Behind the left shoulder of a humanoid, a silver cover must hide a drive and its cable while the arm swings from 30 degrees inward to 143 degrees outward about a fore-and-aft axis. Measured from where that axis crosses the arm's own, the drive and its bracket stay with the chest: a drum of 36 mm radius with a foot toward the chest, reaching 27.5 mm back, with a cable looping to 36 mm. The cover moves with the arm, on a yoke with two ears 10 mm thick, centred on the plane where a matching front cover meets it, their 3.4 mm holes 27 mm to each side and 122 mm down; the front cover has posts for 2.9 mm tapping screws at the ears, the next cover, 82 mm across, turns below from 130 mm down, and 300 are needed a year. The foot ends 54 mm from the swing axis; 1 mm beyond, the chest holds the next drive in a collar of 44 mm radius, and the robot's controller keeps the arm off the chest.

The cover needs a large opening for the bracket's foot, yet must close over the cable behind it. That makes a deep half shell, moulded in PC-ABS with a 2 mm wall and painted silver. It draws straight backward.

The opening runs from the joint plane to 28 mm back, just past the drive. It is cut lower on the chest's side, down to 68 mm below the axis, where the foot passes as the arm swings. Behind it the shell goes on unbroken, up to 44 mm from the joint plane, which leaves room for the cable. The top is rounded about the pull direction, and the lower end stops at 129 mm, 1 mm above the next cover.

The cover doesn't allow the full 30 degrees inward. By 20 degrees the opening's lower edge meets the chest's collar, and at 30 it would lie 18 mm inside it. With the arm hanging, the cover's lower end meets the chest's side sooner still, by 14 degrees, 70 mm inward of the axis and 116 mm below it. So the controller must stop the arm before either touches. A lower cut alone wouldn't cure that, as the cover below it would meet the chest.

The opening's side edges run 28 mm along the pull, and without draft would scrape in the mould. So they slope by 3 degrees, to end 1.5 mm lower at the joint plane. The front cover's designer is asked for the same slope, so that the edges of both covers meet there.

Two screw wells stand on the ears, each with a 2 mm floor. A 22 mm screw passes floor and ear and has 10 mm left for the front cover's post, so two screws hold both covers.

CAD program (CadQuery, mm):

```python
"""Left back deltoid cover."""

import math
import cadquery as cq

CLEARANCE = {2: 2.4, 2.5: 2.9, 3: 3.4, 4: 4.5, 5: 5.5, 6: 6.6}  # ISO 273, medium
ARM_TWIST_FACE = -129
THIN_WALL = 2
DRAFT = 2
RIM_GAP = 0.2  # each half shell stands so far off the parting
DELTOID_ROWS = [(ARM_TWIST_FACE, -41, 41, -41, 41, 2), (-90, -42, 42, -43, 43, 2.3), (-45, -42, 42, -45, 44, 2.9), (40, -40, 40, -45, 43, 3.6)]  # z, x, y
YOKE_FOOT = 12
YOKE_EAR = 27
EAR_THICKNESS = 10
WELL, WELL_FLOOR = 3.2, 2  # screw wells of the covers


def sin(degrees):
    return math.sin(math.radians(degrees))


def cos(degrees):
    return math.cos(math.radians(degrees))


def half_section(row, slope, past, points):
    """Points round the back half of a row, and the directions in which it leaves and meets the parting."""
    z, start, end, low, high, fullness = row
    middle, width, height = (start + end) / 2, (end - start) / 2, high + past
    lean = min(slope * height, 0.6 * width)
    turns = [k * math.pi / 400 for k in range(401)]
    rise = [math.sin(t) ** (2 / fullness) if 0 < k < 400 else 0 for k, t in enumerate(turns)]
    fine = [((width - lean * r) * math.copysign(abs(math.cos(t)) ** (2 / fullness), math.cos(t)), height * r - past) for t, r in zip(turns, rise)]
    run = [0]
    for a, b in zip(fine, fine[1:]):
        run.append(run[-1] + math.dist(a, b))
    even = [fine[0]]
    for k in range(1, points):
        s = run[-1] * k / points
        i = sum(r <= s for r in run) - 1
        even.append([a + (b - a) * (s - run[i]) / (run[i + 1] - run[i]) for a, b in zip(fine[i], fine[i + 1])])
    even.append(fine[-1])
    pace = run[-1] / points / math.hypot(lean, height)
    ways = [cq.Vector(-lean * pace, up * height * pace, 0) for up in (1, -1)]
    return [cq.Vector(middle + a, h, z) for a, h in even], ways


def rounded_end(row, depth):
    """Rows that close the upper end over that depth, as a barrel about the pull."""
    z, start, end, low, high, fullness = row
    middle, out = (start + end) / 2, []
    for f in (1, 0.99, 0.97, 0.93, 0.87, 0.8, 0.7, 0.6, 0.5, 0.4, 0.3, 0.2, 0.12):
        g = 1 - 0.4 * (1 - f) ** 2
        out.append((z - depth * (1 - math.sqrt(1 - f * f)), middle + (start - middle) * f, middle + (end - middle) * f, low * g, high * g, fullness))
    return out


def even_rows(rows, pace):
    """Rows at even steps, on curves that pass through the given ones and never overshoot them."""
    steps = [math.hypot(b[0] - a[0], max(abs(v - u) for u, v in zip(a[1:5], b[1:5]))) for a, b in zip(rows, rows[1:])]
    rates = [[(v - u) / h for u, v in zip(a, b)] for a, b, h in zip(rows, rows[1:], steps)]
    slopes = [rates[0], *([2 * p * q / (p + q) if p * q > 0 else 0 for p, q in zip(a, b)] for a, b in zip(rates, rates[1:])), rates[-1]]
    out, count = [], max(round(sum(steps) / pace), 8)
    for i in range(count):
        s, k = i * sum(steps) / (count - 1), 0
        while k < len(steps) - 1 and s > steps[k]:
            s, k = s - steps[k], k + 1
        t, h = s / steps[k], steps[k]
        out.append([(1 + 2 * t) * (1 - t) ** 2 * a + t * (1 - t) ** 2 * h * p + t * t * (3 - 2 * t) * b + t * t * (t - 1) * h * q
                    for a, b, p, q in zip(rows[k], rows[k + 1], slopes[k], slopes[k + 1])])
    return out


def neighbours(rows):
    return [(rows[max(k - 1, 0)], rows[min(k + 1, len(rows) - 1)]) for k in range(len(rows))]


def laid_rows(rows, wall, depth, pace):
    """The rows of the outside, or of the room a wall further in. The open lower end runs on a little, to be trimmed."""
    rows = [(r[0], *(r[i] + wall * min(math.hypot(1, (b[i] - a[i]) / (b[0] - a[0])), 3) * (1 if i % 2 else -1) for i in range(1, 5)), r[5])
            for r, (a, b) in zip(rows, neighbours(rows))]
    first, last = rows[0], rows[-1]
    first = (first[0] - (1 if wall else 2), *first[1:])
    last = (last[0] - wall, *last[1:])
    return even_rows([first, *rows[1:-1], *rounded_end(last, depth - wall)], pace)


def skin(rows, depth, wall=0.0, pace=8, points=12):
    """The back half of a smooth body through the rows; with a wall, the room inside it, which reaches 1 past the parting."""
    rows, curves = laid_rows(rows, wall, depth, pace), []
    for row, (a, b) in zip(rows, neighbours(rows)):
        steep = min(math.hypot(1, max(abs(b[1] - a[1]), abs(b[2] - a[2])) / (b[0] - a[0])), 3)
        spots, ways = half_section(row, steep * sin(DRAFT), 1 if wall else 0, points)
        curve = cq.Edge.makeSpline(spots, tangents=ways, parameters=[float(k) for k in range(points + 1)], scale=False)
        curves.append(cq.Wire.assembleEdges([curve]))
    outside = cq.Workplane(obj=cq.Solid.makeLoft(curves)).faces("%BSPLINE").val()
    rims = sorted(outside.Edges(), key=lambda edge: edge.Center().y)
    chords = [cq.Edge.makeLine(edge.startPoint(), edge.endPoint()) for edge in rims[2:]]
    loops = [[edge, chord] for edge, chord in zip(rims[2:], chords)] + [rims[:2] + chords]
    flats = [cq.Face.makeFromWires(cq.Wire.assembleEdges(loop)) for loop in loops]
    return cq.Solid.makeSolid(cq.Shell.makeShell([outside, *flats])).fix()


def deltoid_body(wall):
    body = skin(DELTOID_ROWS, DELTOID_ROWS[-1][0], wall)
    return cq.Workplane(obj=body).translate((0, RIM_GAP, 0))


def rod(start, length, radius, taper=0.0):
    """A cylinder along the pull from that point, or a cone that widens by the angle."""
    start, along = cq.Vector(*start), cq.Vector(0, 1, 0)
    if taper:
        return cq.Solid.makeCone(radius, radius + length * math.tan(math.radians(taper)), length, start, along)
    return cq.Solid.makeCylinder(radius, length, start, along)


# One screw goes through each well and an ear of the frame
well_z = ARM_TWIST_FACE + YOKE_FOOT / 2 + 1
wells = [(x, EAR_THICKNESS / 2, well_z) for x in (-YOKE_EAR, YOKE_EAR)]

room = deltoid_body(THIN_WALL)
for at in wells:
    room = room.cut(rod(at, 90, WELL + 1.5, 0.7))

# What trims the open end: all beyond that point, with draft
beyond = cq.Workplane(
    cq.Plane(origin=(0, 0, ARM_TWIST_FACE), xDir=(1, 0, 0), normal=(0, sin(0.6), -cos(0.6)))
).box(300, 300, 30, centered=(True, True, False))

mouth = (
    cq.Workplane("XZ", origin=(0, 28, 0))
    .polyline([(-60, -68), (-10, -64), (10, -17), (60, -17), (60, 60), (-60, 60)])
    .close()
    .val()
)
# sinks by 3 degrees toward the parting, as draft on its lower edges
armpit = cq.Solid.extrudeLinear(mouth, [], cq.Vector(0, -29, -29 * sin(3) / cos(3)))

cover = deltoid_body(0).cut(room).cut(beyond).cut(armpit)
for x, y, z in wells:
    cover = cover.cut(rod((x, y + WELL_FLOOR, z), 90, WELL, 0.7))
    cover = cover.cut(rod((x, y, z), WELL_FLOOR, CLEARANCE[3] / 2))

result = cover
```
